An encoder's hub is fixed to a motor's shaft. Its body must not turn with it, yet must be free to follow small errors of position. This part links the body to the motor's rear shield.

- Zero is the plane of two post tops on the shield, plus is rearward. Each post has an M3 thread, 32 mm left and right of the shaft's axis.
- The encoder's body is 50 mm across and starts at -8.7. Above and below the axis it has flat bosses facing outward, 26.5 mm from the axis, with radial M3 threads at +2.
- The shield's bearing hub ends at -12. The encoder's 14 mm hub passes through the middle.
- Errors: up to 0.5 mm along the axis and a few hundredths across.
- Any rotation of the body is a position error, so stiffness in that sense matters most.
- 10,000 a year.

The link must be soft along and across the axis but stiff in rotation. Thin legs do that when errors bend them flatwise and torque loads them edgewise. A leg 9 mm wide and 0.5 mm thick is (9/0.5)² = 324 times stiffer on edge than flat.

A flat ring, 48 mm outside and 30 mm inside, lies in the 3.3 mm between bearing hub and encoder, with more than 1 mm free on either side. Four legs rise from it. Two end in feet on the posts and give way left and right. Two stand against the encoder's bosses and give way up and down. The ring itself flexes for errors along the axis; I estimate 16 N/mm, so 8 N at 0.5 mm, to be tested.

Hard 301 stainless strip is blanked in one stroke and then formed. The inner bend radius is 2 mm, four times the thickness, so that hard strip does not crack. Holes of 3.4 mm let the plate settle sideways before its screws are tightened. Their play of 0.2 mm each way cannot take up 0.5 mm along the axis; that error stays as load in the ring.

The model, in CadQuery:

```python
"""Spring plate. The encoder's stator coupling, drawn unloaded. Two legs stand on the posts and bend along x, two hold the encoder and bend along y,
and the ring gives to end play; all four legs take torque edgewise. About 150 N/mm across, 16 N/mm along the axis and 490 N m/rad.
Here z = 0 is the ring's front face, 10.7 mm in front of the post tops, and plus is rearward. POST_Z, PLATE_Z and ENCODER_BOSS_Z count from the motor's mounting face."""

import math

import cadquery as cq

M3_CLEAR = 3.4
POST_R = 32
POST_Z = 153
PLATE_T, PLATE_OD, PLATE_ID, PLATE_Z, PLATE_BEND_R = 0.5, 48, 30, 142.3, 2
LEG_R, LEG_W, LEG_END, LEG_TIP_R = 26.5, 9, 3.5, 3  # inside of the four legs, their width, and what stands past a screw
ENCODER_BOSS_Z = 155


def spring_plate_face(foot_reach, leg_reach):
    """The flat ring, with arms that reach so far along x and along y."""
    return (
        cq.Workplane("XY")
        .circle(PLATE_OD / 2)
        .extrude(PLATE_T)
        .union(cq.Workplane("XY").rect(2 * foot_reach, LEG_W).extrude(PLATE_T))
        .union(cq.Workplane("XY").rect(LEG_W, 2 * leg_reach).extrude(PLATE_T))
        .edges("|Z")
        .filter(lambda e: abs(math.hypot(e.Center().x, e.Center().y) - PLATE_OD / 2) < 1e-6)
        .fillet(1)
        .cut(cq.Workplane("XY").circle(PLATE_ID / 2).extrude(PLATE_T))
    )


t, r, root, out = PLATE_T, PLATE_BEND_R, LEG_R - PLATE_BEND_R, LEG_R + PLATE_T
foot, toe, eye = POST_Z - PLATE_Z, POST_R + LEG_END, ENCODER_BOSS_Z - PLATE_Z
post_leg = (
    cq.Workplane("XZ")
    .moveTo(root - 0.5, 0)
    .lineTo(root, 0)
    .tangentArcPoint((out, r + t), relative=False)
    .lineTo(out, foot - r)
    .tangentArcPoint((out + r, foot), relative=False)
    .lineTo(toe, foot)
    .lineTo(toe, foot + t)
    .lineTo(out + r, foot + t)
    .tangentArcPoint((LEG_R, foot - r), relative=False)
    .lineTo(LEG_R, r + t)
    .tangentArcPoint((root, t), relative=False)
    .lineTo(root - 0.5, t)
    .close()
    .extrude(LEG_W / 2, both=True)
    .edges("|Z")
    .edges(">X")
    .fillet(LEG_TIP_R)
    .faces(">Z")
    .workplane(origin=(POST_R, 0, 0))
    .hole(M3_CLEAR, t)
)
encoder_leg = (
    cq.Workplane("XZ")
    .moveTo(root - 0.5, 0)
    .lineTo(root, 0)
    .tangentArcPoint((out, r + t), relative=False)
    .lineTo(out, eye + LEG_END)
    .lineTo(LEG_R, eye + LEG_END)
    .lineTo(LEG_R, r + t)
    .tangentArcPoint((root, t), relative=False)
    .lineTo(root - 0.5, t)
    .close()
    .extrude(LEG_W / 2, both=True)
    .edges("|X")
    .edges(">Z")
    .fillet(LEG_TIP_R)
    .faces(">X")
    .workplane(origin=(0, 0, eye))
    .hole(M3_CLEAR, t)
)
plate = spring_plate_face(root, root)
for angle in (0, 180):
    plate = plate.union(post_leg.rotate((0, 0, 0), (0, 0, 1), angle))
    plate = plate.union(encoder_leg.rotate((0, 0, 0), (0, 0, 1), angle + 90))

result = plate
```
